In a lidar, the distance between the lens and the end of an optical fibre decides the height at which wind is measured. This part holds the two apart. The lens mount and the focus unit each have a spigot, 74.9 mm in diameter and 14 mm long, and their shoulders must stand 268 mm apart. Three M4 screws enter each spigot radially, 7 mm from its shoulder and 120° apart. The light fills 60 mm at the lens and narrows towards the fibre. About 0.3 kg hangs at the far end, shaken at 1.5 g. The air around swings by tens of kelvin, and an M4 temperature probe must sit at mid-length so that software can correct the focus. Twenty are needed a year.

The spacing may change with heat, but it must do so predictably and be measured. Aluminium evens out its temperature quickly, so one probe in the wall speaks for the whole tube. It grows 268 x 0.0000235 = 0.0063 mm a kelvin, which the focus drive can correct.

Drawn 6061 tube, 80 x 3 mm, needs little work: both ends are faced to 268 mm and bored to 75 mm, which makes the seats true to each other. The seats are 15 mm deep, so that the 14 mm spigots stop on their shoulders, and they have a 0.5 mm lead-in. The 74 mm bore clears the light.

Shaken at 1.5 g, 0.3 kg bends the tube by about 0.001 mm. Six 4.5 mm holes pass the M4 screws, and the probe has a thread at mid-length.

CAD program (OpenSCAD, mm):

```openscad
// Telescope tube.

$fn = 192;

CLEAR_4 = 4.5;
SPIGOT_L = 14;
TELESCOPE = [80, 3];
TELESCOPE_SEAT = 75;
TELESCOPE_L = 268;
SEAT_CHAMFER = 0.5;
SENSOR_D = 4;
HOLE_DEPTH = 6;
SPIGOT_ANGLES = [0, 120, 240];
eps = 0.01;

// A sawn tube along z.
module tube(size, length) {
    d = size[0];
    wall = size[1];
    difference() {
        cylinder(d = d, h = length);
        translate([0, 0, -eps])
            cylinder(d = d - 2 * wall, h = length + 2 * eps);
    }
}

// The bore for a spigot, up from z = 0, with its chamfered mouth.
module seat() {
    r = TELESCOPE_SEAT / 2;
    depth = SPIGOT_L + 1;
    rotate_extrude()
        polygon([
            [0, -eps],
            [r + SEAT_CHAMFER + eps, -eps],
            [r, SEAT_CHAMFER],
            [r, depth],
            [0, depth]
        ]);
}

// A hole that goes in from the tube's outside.
module radial_hole(d, z, angle) {
    rotate([0, 0, angle])
        translate([TELESCOPE[0] / 2 - HOLE_DEPTH, 0, z])
            rotate([0, 90, 0])
                cylinder(d = d, h = HOLE_DEPTH + eps);
}

difference() {
    tube(TELESCOPE, TELESCOPE_L);

    seat();
    translate([0, 0, TELESCOPE_L])
        mirror([0, 0, 1])
            seat();

    for (z = [SPIGOT_L / 2, TELESCOPE_L - SPIGOT_L / 2], a = SPIGOT_ANGLES)
        radial_hole(CLEAR_4, z, a);

    radial_hole(SENSOR_D, TELESCOPE_L / 2, 90);
}
```
